In a two-legged robot the leg motors are the limbs, and this part grips the rear end of a motor's 20 mm can and ties it to the arm of the joint above. Taken from the motor's axis, with y outward, the arm stands on the inner side: its foot is 10 mm wide, has a tongue 0.8 mm high and 4 mm long, and is held by two M2 screws at x = ±3.1, y = -12.1, which reach 4.2 mm beyond the tongue. Between them a 2.5 mm steel rod, parallel to the axis, runs down to the fork at the limb's other end and sets the limb's twist. The arm's bending pulls on a screw with up to about 130 N, and twisting the leg puts 25 N across the rod. The robot's middle plane, which the other leg must not cross, lies at y = -16.5. Left and right limbs are mirror images; twenty parts are built a year for both.

What counts here is that a motor can be changed and the arm comes back to the same angle. A slit ring, milled from 7075-T6, does the gripping: 20.02 mm bore, 7 mm high, closed by one M2 screw across a 1.2 mm slit.

The locating is left to other features. The rod is pressed into a 2.48 mm reamed seat in the inner lug, so it has no play in the ring. The arm's tongue drops into a slot 10.06 mm wide, which leaves 0.06 mm of play. On a tongue 4 mm long that still lets the arm turn by 0.9 degrees either way, so it is turned the same way against the slot whenever its screws are tightened. The screws beside the rod then only hold, in 4.2 mm of the lug's 5.4 mm of thread.

The slot is cut into both ends, so the same part serves the mirrored leg upside down, and one program makes all twenty.

The lug ends at y = -14.2, 2.3 mm short of the middle plane. The pinch lug stands 58 degrees round from it, clear of the arm's screws. A shallow groove runs round the rest of the rim. The four inner corners where the two lugs meet the rim run over the ring's height, and no end mill can cut them sharp; each has a 1.1 mm radius, which a 2 mm cutter can follow.

CAD program (build123d, mm):

```python
"""Limb clamp. Its rod slides into the fork's lug and sets the limb's twist; its slot clocks the arm. The right leg takes it upside down."""

from math import hypot
from build123d import *

CLEARANCE = {1.6: 1.8, 2: 2.2}
LEAD = 0.3                       # lead-in of seats and shaft ends
SLIP = 0.02
DOWEL_SEAT = 2.48                # reamed under size where a dowel or rod is pressed in
LEG_D = 20
CLAMP_D, CLAMP_H, CLAMP_GROOVE_D, CLAMP_GROOVE_W, CLAMP_SLIT = 23.8, 7, 22.6, 2.5, 1.2
PINCH_X, PINCH_END, PINCH_W, PINCH_ANGLE = -13.8, -15.8, 6.8, 32
LUG_Y, LUG_W, LUG_SCREW_X, LUG_SCREW_Y = -14.2, 12.4, 3.1, -12.1
ARM_W = 10
TONGUE_H = 0.8
TONGUE_PLAY = 0.06
CUT = Mode.SUBTRACT
UP = (Align.CENTER, Align.CENTER, Align.MIN)
Y = Vector(0, 1, 0)
Z = Vector(0, 0, 1)


def span(u0, u1, v0, v1, corner=0, mode=Mode.ADD):
    with Locations(((u0 + u1) / 2, (v0 + v1) / 2)):
        if corner:
            RectangleRounded(abs(u1 - u0), abs(v1 - v0), corner, mode=mode)
        else:
            Rectangle(abs(u1 - u0), abs(v1 - v0), mode=mode)


def block(x0, x1, y0, y1, z0, z1, mode=Mode.ADD):
    with Locations(((x0 + x1) / 2, (y0 + y1) / 2, (z0 + z1) / 2)):
        Box(abs(x1 - x0), abs(y1 - y0), abs(z1 - z0), mode=mode)


def boss(d, at, along, length, mode=Mode.ADD):
    with Locations(Plane(at, z_dir=along)):
        Cylinder(d / 2, length, align=UP, mode=mode)


def drill(d, at, along, depth):
    boss(d, at, along, depth, CUT)


def sink(d, at, along, depth=1.2):
    """A 90 degree countersink or lead-in, d across at its mouth."""
    with Locations(Plane(at, z_dir=along)):
        Cone(d / 2, d / 2 - depth, depth, align=UP, mode=CUT)


def seat(d, at, along, depth, through=False):
    """A reamed bore with a lead-in, at both ends if it goes through."""
    drill(d, at, along, depth)
    sink(d + 2 * LEAD, at, along, 2 * LEAD)
    if through:
        sink(d + 2 * LEAD, Vector(at) + along * depth, -along, 2 * LEAD)


GROOVE_CUTTER_D, GROOVE_FROM, GROOVE_TO = 12, -32, 154      # the groove runs out before the lugs
PINCH = Rot(0, 0, PINCH_ANGLE)

floor = CLAMP_H / 2 - TONGUE_H
with BuildPart() as clamp:
    with BuildSketch() as outline:
        Circle(CLAMP_D / 2)
        with Locations(PINCH):
            span(PINCH_END, 0, -PINCH_W / 2, PINCH_W / 2, 0.8)
        span(-LUG_W / 2, LUG_W / 2, LUG_Y, 0, 0.8)
        fillet([v for v in outline.vertices() if abs(hypot(v.X, v.Y) - CLAMP_D / 2) < 0.01 and v.Y < -1], 1.1)      # all four corners between lugs and rim, for the end mill
    extrude(amount=CLAMP_H / 2, both=True)
    with BuildSketch():
        SlotArc(CenterArc((0, 0), (CLAMP_GROOVE_D + GROOVE_CUTTER_D) / 2, GROOVE_FROM, GROOVE_TO - GROOVE_FROM, mode=Mode.PRIVATE), GROOVE_CUTTER_D)
    extrude(amount=CLAMP_GROOVE_W / 2, both=True, mode=CUT)
    seat(LEG_D + SLIP, (0, 0, CLAMP_H / 2), -Z, CLAMP_H, through=True)
    with Locations(PINCH):
        block(PINCH_END - 1, 0, -CLAMP_SLIT / 2, CLAMP_SLIT / 2, -CLAMP_H, CLAMP_H, CUT)
        drill(CLEARANCE[2], (PINCH_X, 0, 0), Y, PINCH_W / 2 + 1)
        drill(2, (PINCH_X, 0, 0), -Y, PINCH_W / 2 + 1)
    for k in (-1, 1):
        block(-(ARM_W + TONGUE_PLAY) / 2, (ARM_W + TONGUE_PLAY) / 2, LUG_Y, 0, k * floor, k * CLAMP_H / 2, CUT)
        drill(2, (k * LUG_SCREW_X, LUG_SCREW_Y, CLAMP_H / 2), -Z, CLAMP_H)
    seat(DOWEL_SEAT, (0, LUG_SCREW_Y, floor), -Z, 2 * floor, through=True)

result = clamp.part
```
